After a stator is wound, each slot holds two coils that may belong to different phases, with an empty lane 2.2 mm wide between them. Design the piece that goes into this lane, parts the coils and closes the slot toward the rotor, so that no wire can get into the air gap.

Distances are from the motor's axis along the slot's centre line. The slot is lined. The liner's lips leave a mouth 2.2 mm wide at 25.5 and slope outward to a half width of 3.3 at 26.3. The liner's back is at 38.3 and slopes 15 degrees toward the rotor on either side. The coils begin at about 26.5.

The core is 57.4 mm long, and the liners stand 2.3 mm out at each end. The piece can only enter from the end of the core. It sees 130 C and is varnished in place. Twelve go into each motor, 96,000 a year.

One T-shaped strip can do both jobs: the stem parts the coils and the head shuts the mouth. A constant section that is pushed in endwise suits extrusion and a saw. I choose PPSU for its heat resistance and because the strip must be stiff enough to push.

The stem is 1 mm thick in the 2.2 mm lane. That leaves 0.6 mm on each side for wires that don't lie quite flat. It reaches to 37.9 mm, 0.4 short of the liner's back on the centre line and 0.25 at the stem's corners, so it can't jam there.

The head is 4.4 mm wide, twice the mouth. Its underside has the slope of the liner's lips, so it lies flat on them and can't drop into the air gap. It ends halfway up the lips and stays clear of the coils.

The strip is 64.0 mm long. It stands 3.3 mm out of the core at each end, 1 mm more than the liners.

The part in OpenSCAD (millimetres):

```openscad
// Phase separator. A stiff T, pushed into the lane between the two coils: its stem parts two phases, and its head lies on the liner's lips and shuts the slot.

$fn = 96;

SLOTS = 12;
SHEET = 0.35;
SHEETS = 164;
STACK = SHEET * SHEETS;
TOOTH = 6.3;
SLOT_MOUTH = 2.6;
// along the tooth
SHOE_TIP = 24.5;
SHOE_ROOT = 26;
SLOT_BACK = 37.5;
LINER_T = 0.5;
LINER_PLAY = 0.02;
SEPARATOR_T = 1;
SEPARATOR_R = 37.9;
SEPARATOR_HEAD = 0.6;
SEPARATOR_OVER = 3.3;
SEPARATOR_L = STACK + 2 * SEPARATOR_OVER;

function turn(p, a) = [p.x * cos(a) - p.y * sin(a), p.x * sin(a) + p.y * cos(a)];

// One flank of a slot, centred on +x: shoe tip, shoe root and back corner.
function slot_flank() =
    let (
        half = 180 / SLOTS,
        tip = SHOE_TIP * tan(half) - SLOT_MOUTH / 2 / cos(half)
    )
    [for (p = [[SHOE_TIP, tip], [SHOE_ROOT, TOOTH / 2], [SLOT_BACK, TOOTH / 2]]) turn(p, -half)];

// The shoe's wall, moved in by the inset: the tip and root corners of the liner's section.
function liner_line(inset) =
    let (
        corners = slot_flank(),
        normals = [for (i = [0, 1])
            let (d = corners[i + 1] - corners[i]) [-d.y, d.x] / norm(d)],
        mitres = [normals[0], (normals[0] + normals[1]) / (1 + normals[0] * normals[1])]
    )
    [for (i = [0, 1]) corners[i] + mitres[i] * inset];

liner = liner_line(LINER_PLAY + LINER_T);
tip = liner[0];
root = liner[1];
wing = (tip + root) / 2;
side = [
    tip,
    wing,
    [wing.x + SEPARATOR_HEAD, wing.y],
    [wing.x + SEPARATOR_HEAD, -SEPARATOR_T / 2],
    [SEPARATOR_R, -SEPARATOR_T / 2]
];

module separator() {
    linear_extrude(height = SEPARATOR_L)
        polygon(concat(side, [for (i = [len(side) - 1 : -1 : 0]) [side[i].x, -side[i].y]]));
}

separator();
```
